A steam vessel's door hangs on a hinge at the left and is locked at the right. We need the piece that ties both to the vessel's rim, 300 a year.

Datum is the vessel's axis at the front of the rim's collar; x right, z up, mm. The rim is 304, 392 diameter, and stands 23 mm forward of its 416 collar. The hinge block is held by M10 screws at x -240, z -41.8, 0.2 and 42.2. The lock block sits behind, level with the collar's front, with M10 at x 220 and 260, z ±26. The door's tongue, 36 x 25, enters the lock at x 240, z 0; its outer edge swings through x 265. An insulating sheet and the cabinet's front panel are clamped in front.

Water tanks come within 216 of the axis at upper and lower left, and the cabinet's side within 261.

At 6.3 bar, three times working pressure, 37 kN pulls forward at each of x ±240. A permanent set is acceptable there, bursting is not.

Hinge and lock both pull forward, 44 mm outside the rim, so this is a ring with two ears in bending. I cut it from 20 mm plate of 304, the rim's own steel, because the two are welded together. The screw holes are drilled 11 mm.

The ears are 130 mm high. At 6.3 bar each sees 37,000 x 44 / (130 x 20² / 6) = 188 MPa, just under the 210 MPa at which 304 yields. Plate of 15 mm would reach 334 MPa. Local peaks are higher and may leave a set, which the brief allows.

The bore is 392.4 mm, 0.2 mm clear of the rim all round. Between the ears the ring is only 16 mm wide, to stay 4 mm off the tanks. The left ear ends at x -256, inside the cabinet's wall; the right one runs to 284, round the lock.

The tongue's window is 50 x 30 mm. It sits 2 mm outward of the tongue's centre, since the tongue swings wide on its way in.

The part in build123d (millimetres):

```python
"""Yoke. The origin is on the vessel's axis, 27 mm in front of the collar's front; x right, y down, z to the rear."""

from build123d import *

X, Y, Z = Vector(1, 0, 0), Vector(0, 1, 0), Vector(0, 0, 1)
CUT = Mode.SUBTRACT


def at(x, y, z, way=Z, across=None):
    """A place whose z axis points along way."""
    return Plane((x, y, z), x_dir=across or (Y if abs(way.X) == 1 else X), z_dir=way).location


SHEET = 2
AXIS_X = -80
AXIS_Z = 300
VESSEL = at(AXIS_X, 0, AXIS_Z, Y)
RIM_R = 196
YOKE_R = 212
YOKE_T = 20
BREAK_T = 5
YOKE_BACK = SHEET + BREAK_T + YOKE_T
SPAN = 240
HINGE_Y = -39
BAR_T = 25
BAR_GAP = 25
BUSH_FLANGE = 2
HINGE_GAP = 79.4
HINGE = Pos(AXIS_X - SPAN, HINGE_Y, AXIS_Z)
HINGE_BLOCK = HINGE * Pos(0, 0, (HINGE_GAP - BAR_GAP) / 2 - BAR_T - BUSH_FLANGE)
BLOCK_Y = (-25, 30)
LOCK = Pos(AXIS_X + SPAN, YOKE_BACK - BLOCK_Y[0], AXIS_Z)
HINGE_HOLES = [at(0, -HINGE_Y, z, Y) for z in (-42, 0, 42)]
BLOCK_HOLES = [at(x, BLOCK_Y[0], z, -Y) for x in (-20, 20) for z in (-26, 26)]
YOKE_BOLTS = [place * hole * Pos(0, 0, YOKE_BACK) for place, row in ((HINGE_BLOCK, HINGE_HOLES), (LOCK, BLOCK_HOLES)) for hole in row]


def rod(d, z0, z1, places=(Pos(),), mode=Mode.ADD):
    with Locations(*(place * Pos(0, 0, (z0 + z1) / 2) for place in places)):
        Cylinder(d / 2, abs(z1 - z0), mode=mode)


def holes(places, d, depth=8):
    rod(d, -depth, 0, places, CUT)


y = SHEET + BREAK_T
t = YOKE_T

with BuildPart() as part:
    with BuildSketch(Plane.XY.offset(y)) as outline:
        Circle(YOKE_R)
        with Locations((14, 0)):
            Rectangle(2 * SPAN + 60, 130)
        fillet(outline.vertices(), 10)
        Circle(RIM_R + 0.2, mode=CUT)
        with Locations((SPAN + 2, 0)):
            RectangleRounded(50, 30, 4, mode=CUT)
    extrude(amount=t)
    holes([VESSEL.inverse() * p for p in YOKE_BOLTS], 11, YOKE_BACK)

result = part.part
```
